We need a soft panel to close the opening in the back of a prosthetic hand's palm cover. Datum: the wrist's centre line, with heights from its coupling face.

- The opening is symmetrical: 16.4 mm half width at height 20, widening to 26 at height 74.3, with upper corners of R20.5.
- Under it lies a flat aluminium lid, 14.9 mm behind the centre line, from height 26.5 to 72. The panel is fixed to this lid. Four countersunk M2 screws hold the lid, 18.9 mm to either side at heights 29.1 and 69.4; their heads are 4.5 mm across.
- The cover's outer surface stands 20.2 mm behind the centre line at mid-palm and about 18.5 at height 70. The panel carries that surface on, down to height 21.8.
- A round wrist neck of 28 mm diameter passes its lower end.
- A status lamp under the lid's window, 6.7 mm toward the thumb at height 46.8, must show through.

It touches skin, gets wet and is pressed by hand. 300 a year.

The panel has to feel like the cover round it, so it is moulded in silicone and bonded to the lid. Its outline is the opening drawn in by 0.25 mm all round, which leaves a fine seam and lets it drop in without buckling.

Outside, it follows the palm's surface. Inside, it is flat at the lid's level, so it is about 5 mm thick at mid-palm and rests on the lid when pressed. Its edges cover 1.1 mm of the lower two screw heads, so the adhesive is kept off those two corners, and they can be lifted when the lid is unscrewed.

At the wrist end a lip turns inward to close the gap below the lid. It is 1.7 mm thick at its edge and 2.3 mm at its root, and that slope lets the mould's core draw out. An arc of 28.25 mm diameter clears the neck.

Over the lamp, a conical recess leaves a skin of about 0.6 mm for the light to pass. It is 4 mm across at the skin and widens inward, so it also releases from the core.

The part in FreeCAD (millimetres):

```python
"""Back panel. Bonded to the lid with RTV silicone, it shuts the cover's opening; the lid's screws lie under the cover's edges, and the lower two heads reach 1.1 mm under the panel."""

import math
import FreeCAD as App
import Part
from FreeCAD import Vector

FINGERS = {  # knuckle (x, y, z), fan angle, tip size
    "index": ((25.2, 1, 98.1), 4, "medium"),
    "middle": ((3.7, 0, 101.3), -3.5, "long"),
    "ring": ((-17, 0, 95.6), -11.2, "medium"),
    "little": ((-35.8, 2, 86.9), -19.3, "short"),
}
RIM_Y = -12.5
BOARD_Z = 50
POCKET_LID_T = 2.4
LID_Y = RIM_Y - POCKET_LID_T
LAMP, LAMP_SPOT_D, LAMP_SKIN = (6.7, -3.2), 4, 0.7
NECK_D = 28
FOOT_Z = (18.5, 25.5)
PALM = [(21.8, -21, 21, -15.5, 15, -1), (22.4, -23.6, 23.6, -17.4, 16.8, -1.5), (23.4, -25.3, 25.4, -18.5, 17.8, -2),
        (26, -27.6, 27.8, -19.6, 18.8, -3), (32, -31.3, 30.2, -20.2, 19.3, -3), (38, -33.9, 31.3, -20.3, 18.6, -3),
        (47, -36.8, 32.3, -20.2, 16.2, -3), (58, -39.9, 32.4, -19.8, 13.8, -3), (70, -42.8, 32.8, -19, 13.2, -3),
        (82, -45.6, 33.5, -17.8, 13.2, -3), (91, -47.9, 34.2, -17, 12.6, -3), (100, -50.3, 34.9, -16.5, 12, -3),
        (117, -55.8, 35.9, -16.4, 11, -3)]
PALM_WALL = 1.7
COLLAR_HALF = 9.2
COLLAR_Y = (-16.4, 10.8)
PANEL, PANEL_Y, SEAM_W = [(16.4, 20), (26, 74.3, 20.5)], -8, 0.25


def outline(y, corners):
    """A face in the plane at y: a polygon of corners (x, z), or (x, z, radius) where they are rounded."""
    points, ends, arcs = [Vector(c[0], y, c[1]) for c in corners], [], []
    for before, p, after, corner in zip(points[-1:] + points, points, points[1:] + points, corners):
        if len(corner) < 3 or not corner[2]:
            ends.append((p, p))
            arcs.append([])
            continue
        a, b = (before - p).normalize(), (after - p).normalize()
        half = a.getAngle(b) / 2
        reach = corner[2] / math.tan(half)
        ends.append((p + a * reach, p + b * reach))
        middle = p + (a + b).normalize() * (corner[2] * (1 / math.sin(half) - 1))
        arcs.append([Part.Arc(ends[-1][0], middle, ends[-1][1]).toShape()])
    edges = []
    for arc, a, b in zip(arcs, ends, ends[1:] + ends):
        edges += [*arc, Part.LineSegment(a[1], b[0]).toShape()]
    return Part.Face(Part.Wire(edges))


def both_sides(corners):
    return [*corners, *[(-c[0], *c[1:]) for c in reversed(corners)]]


def even(rows, count):
    """Rows at even steps, on curves that pass through the given ones and never overshoot them."""
    steps = [math.hypot(b[0] - a[0], max(abs(v - u) for u, v in zip(a[1:4], b[1:4]))) for a, b in zip(rows, rows[1:])]
    rates = [[(v - u) / h for u, v in zip(a, b)] for a, b, h in zip(rows, rows[1:], steps)]
    slopes = [rates[0], *([2 * p * q / (p + q) if p * q > 0 else 0 for p, q in zip(a, b)] for a, b in zip(rates, rates[1:])), rates[-1]]
    run, out = [0], []
    for step in steps:
        run.append(run[-1] + step)
    for i in range(count):
        s = i * run[-1] / (count - 1)
        k = min(sum(r <= s for r in run), len(steps)) - 1
        t, h = (s - run[k]) / steps[k], steps[k]
        out.append([(1 + 2 * t) * (1 - t) ** 2 * a + t * (1 - t) ** 2 * h * p + t * t * (3 - 2 * t) * b + t * t * (t - 1) * h * q
                    for a, b, p, q in zip(rows[k], rows[k + 1], slopes[k], slopes[k + 1])])
    return out


def between(rows, z, column):
    k = min(max(sum(r[0] <= z for r in rows), 1), len(rows) - 1)
    a, b = rows[k - 1], rows[k]
    return a[column] + (b[column] - a[column]) * (z - a[0]) / (b[0] - a[0])


def ring_through(points):
    curve = Part.BSplineCurve()
    curve.interpolate(Points=[Vector(*p) for p in points], PeriodicFlag=True,
                      Parameters=[float(i) for i in range(len(points) + 1)])
    return Part.Wire([curve.toShape()])


def eased(t):
    t = min(max(t, 0), 1)
    return t * t * (3 - 2 * t)


def palm_section(z, x0, x1, back, palm, mid):
    """Oval at the wrist; toward the fingers it parts into four knuckles with a valley between each two."""
    full = lambda u, n: max(1 - abs(u) ** n, 0) ** (1 / n)
    fingers = list(FINGERS.values())[::-1]
    high = max(z, 80)
    left, right = (x0, x1) if z >= 80 else (between(PALM, high, 1), between(PALM, high, 2))
    centres = [at[0] + (high - at[2]) * math.tan(math.radians(fan)) for at, fan, _ in fingers]
    stations = []  # x, the knuckle's y, how far toward the hand's edge, how far into a valley
    for k, ((at, fan, _), centre) in enumerate(zip(fingers, centres)):
        for t in (-0.99, -0.93, -0.72, -0.4, 0, 0.4, 0.72, 0.93, 0.99):
            if (k == 0 and t < 0) or (k == 3 and t > 0):
                stations.append((centre + abs(t) * ((left if t < 0 else right) - centre), at[1], t, 0))
            elif abs(t) < 0.95:
                stations.append((centre + t * COLLAR_HALF / math.cos(math.radians(fan)), at[1], 0, 1 - full(0.96 * t, 2.7)))
        if k < 3:
            beside = fingers[k + 1][0]
            stations.append(((centre + centres[k + 1]) / 2, (at[1] + beside[1]) / 2, 0, 0.52))
    arch = [(c, *f[0][1:]) for c, f in zip(centres, fingers)]
    halves = []
    for y, collar, n_palm, n_collar, depth in ((back, COLLAR_Y[0], 3.2, 2.7, 1), (palm, COLLAR_Y[1], 3.8, 4.5, 0.6)):
        points = []
        for x, knuckle_y, edge, valley in stations:
            u = (2 * x - left - right) / (right - left)
            oval = (y - mid) * full(u, n_palm)
            arch_y, arch_z = (between(arch, min(max(x, centres[0]), centres[-1]), k) for k in (1, 2))
            along = z - arch_z
            knuckle = (arch_y + (knuckle_y - arch_y) * eased((along + 10) / 14) + collar - mid) * full(edge, n_collar)
            rise = oval + (knuckle - oval) * eased((along + 42) / 38)
            rise *= 1 - depth * valley * eased((along + 22) / 32) ** 2.2
            points.append(((x0 + x1) / 2 + u * (x1 - x0) / 2, mid + rise, z))
        halves.append(points)
    ring = [(x0, mid, z), *halves[0], (x1, mid, z), *reversed(halves[1])]
    return ring_through(ring[-13:] + ring[:-13])


def palm_body():
    return Part.makeLoft([palm_section(*row) for row in even(PALM, 44)], True, False, False, 8)


def panel_outline(inset):
    return outline(PANEL_Y, both_sides(PANEL)).makeOffset2D(-inset)


def panel_skin():
    return panel_outline(SEAM_W).extrude(Vector(0, -15, 0)).common(palm_body())


PANEL_LIP = [(PANEL_Y, PALM[0][0] + PALM_WALL), (LID_Y, PALM[0][0] + PALM_WALL + 0.6)]  # (y, z) of its drafted inner face


def panel_room():
    x, z = LAMP[0], BOARD_Z + LAMP[1]
    corners = [Vector(-30, *c) for c in [*PANEL_LIP, (LID_Y, 80), (PANEL_Y, 80)]]
    inside = Part.Face(Part.makePolygon(corners + corners[:1])).extrude(Vector(60, 0, 0))
    foot = Part.makeCylinder((NECK_D + SEAM_W) / 2, FOOT_Z[1] - FOOT_Z[0], Vector(0, 0, FOOT_Z[0]))
    # a thin skin over the status lamp; it is moulded without pigment
    lamp = Part.makeCone(LAMP_SPOT_D / 2, LAMP_SPOT_D / 2 + 6 * math.tan(math.radians(15)), 6,
                         Vector(x, between(PALM, z, 3) + LAMP_SKIN, z), Vector(0, 1, 0))
    return inside.multiFuse([foot, lamp])


skin = panel_skin()
room = panel_room()

result = skin.cut(room)
Part.show(result)
```
